Hinge pin for a plastic robot track, 488,000 a year. Each joint is 45 mm wide. Counting from the track's inner edge, five knuckles of one link alternate with four fingers of the next; the knuckles are bored 1.49 mm and the fingers 1.7. The last knuckle begins at 39.85. At 43.4 its bore opens in a 45 degree cone to 2.2 mm, and stays that wide to the edge.

The pin goes in from that outer edge, by hand press, through all nine bores. It must not work out as the track runs, nor stand proud of either edge, since the rail is only 2.5 mm away on the inner side. A teacher with a small punch must still be able to open any joint. The joint carries 18 N at motor stall and turns 18 degrees. Indoor dust and carpet fluff.

A headed wire is the cheapest form at this number: stainless 304, cut, pointed and headed in one blow, with no finish to wear off in the hinge. At 1.5 mm it is snug in the knuckles and free in the fingers. Strength isn't in question: 18 N over eight shear planes is 1.3 MPa.

The pin is 43 mm long and sits 1 mm inside both edges, clear of the rail. Its end tapers to 0.7 mm over the last millimetre, so it finds each of the nine bores in turn.

The head is 2.1 mm across and 0.6 high, with a 45 degree underside that stops in the link's cone. A rolled knurl just under it, 1.5 mm long and drawn plain, bites in the outer knuckle only, so the fingers still turn on smooth wire. The rail bars the way to the point on the upper run, so the joint is first turned down to the floor run, where the pins lie 11 mm below the rail's lower edge. There a punch on the point frees the knurl, and the pin is then drawn out by its head.

CAD program (CadQuery, mm):

```python
"""Track pin. Its point is on z = 0, 1 mm in from the track's inner edge, and its head toward +z. Any pin opens the loop: a push on its point frees the knurl, and it is drawn out by its head."""

import cadquery as cq

PIN_D = 1.5
PIN_L = 43
PIN_HEAD_D = 2.1
PIN_HEAD_H = 0.6
PIN_TIP_D = 0.7
PIN_POINT = 1


def pin_profile():
    """Radius and z, from the point to the head."""
    r, head, neck = PIN_D / 2, PIN_HEAD_D / 2, PIN_L - PIN_HEAD_H
    return [(0, 0), (PIN_TIP_D / 2, 0), (r, PIN_POINT), (r, neck), (head, neck + head - r), (head, PIN_L), (0, PIN_L)]


# The rolled knurl is drawn plain
pin = cq.Workplane("XZ").polyline(pin_profile()).close().revolve(360, (0, 0, 0), (0, 1, 0))

result = pin
```
